An air cylinder opens and shuts a small adhesive valve. Its rod needs a link to the valve's stem that lets go when the stem is pulled out to the front by hand.

- Datum: the end face of the rod, valve shut. The rod has an M4 thread over its last 10 mm.
- The stem's head touches that face from below. It is 3 mm in diameter and 2 mm high; under it is a neck 2.2 mm in diameter and 2.2 mm long, then 3 mm again.
- Pushing down goes directly from rod to stem. This part only has to lift, with up to 40 N.
- Travel: 4 mm upward. A fixed arm begins 14 mm above the datum.
- The stem is changed with the adhesive, often daily, with no tool and no loose pieces.
- 120 a year; no moulds.

Something must spring each time the stem goes in, so I let the part itself do it, in acetal. It is a block 8 × 7 × 13 mm, milled from plate.

The top 5 mm is tapped M4 for the rod. It ends 9 mm above the datum, so at full lift it is still 1 mm below the fixed arm. Under the thread a window 5 mm wide and 6 mm high leaves two arms, each 1.5 mm thick. The rod's end stands in this window and meets the stem's head, so pushing never loads the plastic.

At the bottom are two lips 2 mm thick with a 1.6 mm slit between them, flared to 3 mm at the front. The 2.2 mm neck pushes each lip aside by 0.3 mm and snaps into a round seat. Over about 7 mm of arm the strain is 1.5 × 1.5 × 0.3 / 7² = 1.4 %, which acetal stands repeatedly. Lifting with 40 N presses the head on about 1.9 mm² of lip, or 21 MPa.

CAD program (build123d, mm):

```python
"""Stem coupler. Screwed on the cylinder's rod, whose end bears on the stem's head; the stem's neck snaps between the lips of its two arms.
The rod's end face, with the valve shut, is at z = 62; up is +z and the front is toward -y."""

import math
from build123d import *

STEM_Z = (-8, 62)
STEM_NECK, STEM_HEAD, COUPLER_HALF, COUPLER_Z, COUPLER_BARB = 2.2, 2, (4, 3.5), (58, 66, 71), 0.3


def both(half, middle=0):
    return middle - half, middle + half


def facing(at, way):
    """The place at a point whose z axis points that way."""
    return Plane(origin=at, z_dir=way).location


LOW, HIGH = (Align.CENTER, Align.CENTER, Align.MIN), (Align.CENTER, Align.CENTER, Align.MAX)
CUT = Mode.SUBTRACT


def block(xs, ys, zs, mode=Mode.ADD):
    """A box between limits."""
    with Locations(tuple(sum(limits) / 2 for limits in (xs, ys, zs))):
        Box(*(abs(b - a) for a, b in (xs, ys, zs)), mode=mode)


def rod(d, start, end, mode=Mode.ADD):
    """A cylinder from one point to another."""
    way = Vector(end) - Vector(start)
    with Locations(facing(start, way)):
        Cylinder(d / 2, way.length, align=LOW, mode=mode)


def disc(d, zs, at=(0, 0), mode=Mode.ADD):
    rod(d, (*at, zs[0]), (*at, zs[1]), mode)


def outline(points):
    """The face inside corners (u, v), or (u, v, radius) where they are rounded."""
    with BuildSketch() as face:
        Polygon(*[p[:2] for p in points], align=None)
        for radius in {p[2] for p in points if len(p) > 2}:
            fillet([v for v in face.vertices() if any(p[2:] == (radius,) and math.dist(p[:2], (v.X, v.Y)) < 1e-4 for p in points)], radius)
    return face.sketch


def oblong(us, vs, radius=0):
    return [(u, v, radius) if radius else (u, v) for u, v in ((us[0], vs[0]), (us[1], vs[0]), (us[1], vs[1]), (us[0], vs[1]))]


def mirrored(half):
    """An outline that is symmetric in u, from its right half."""
    return [*half, *((-p[0], *p[1:]) for p in reversed(half))]


def prism(axis, shape, span, mode=Mode.ADD):
    """Extrudes corners or a sketch between two limits on an axis. They are (y, z) for "x", (x, z) for "y" and (x, y) for "z"."""
    low, high = sorted(span)
    plane = {"x": Plane.YZ.offset(low), "y": Plane.XZ.offset(-high), "z": Plane.XY.offset(low)}[axis]
    extrude(plane * (outline(shape) if isinstance(shape, list) else shape), amount=high - low, dir=plane.z_dir, mode=mode)


def holes(places, d, depth):
    with Locations(*places):
        Cylinder(d / 2, depth, align=HIGH, mode=CUT)


(wide, deep), (low, root, high), lip = COUPLER_HALF, COUPLER_Z, STEM_Z[1] - STEM_HEAD
slit = STEM_NECK / 2 - COUPLER_BARB
with BuildPart() as coupler:
    block(both(wide), both(deep), (low, high))
    prism("y", oblong(both(wide - 1.5), (lip, root), 0.8), both(deep), CUT)
    prism("z", mirrored([(slit, deep), (slit, -1.5), (slit + 0.7, -deep)]), (low, lip), CUT)
    disc(STEM_NECK, (low, lip), mode=CUT)
    holes([Pos(0, 0, high)], 4, high - root)

result = coupler.part
```
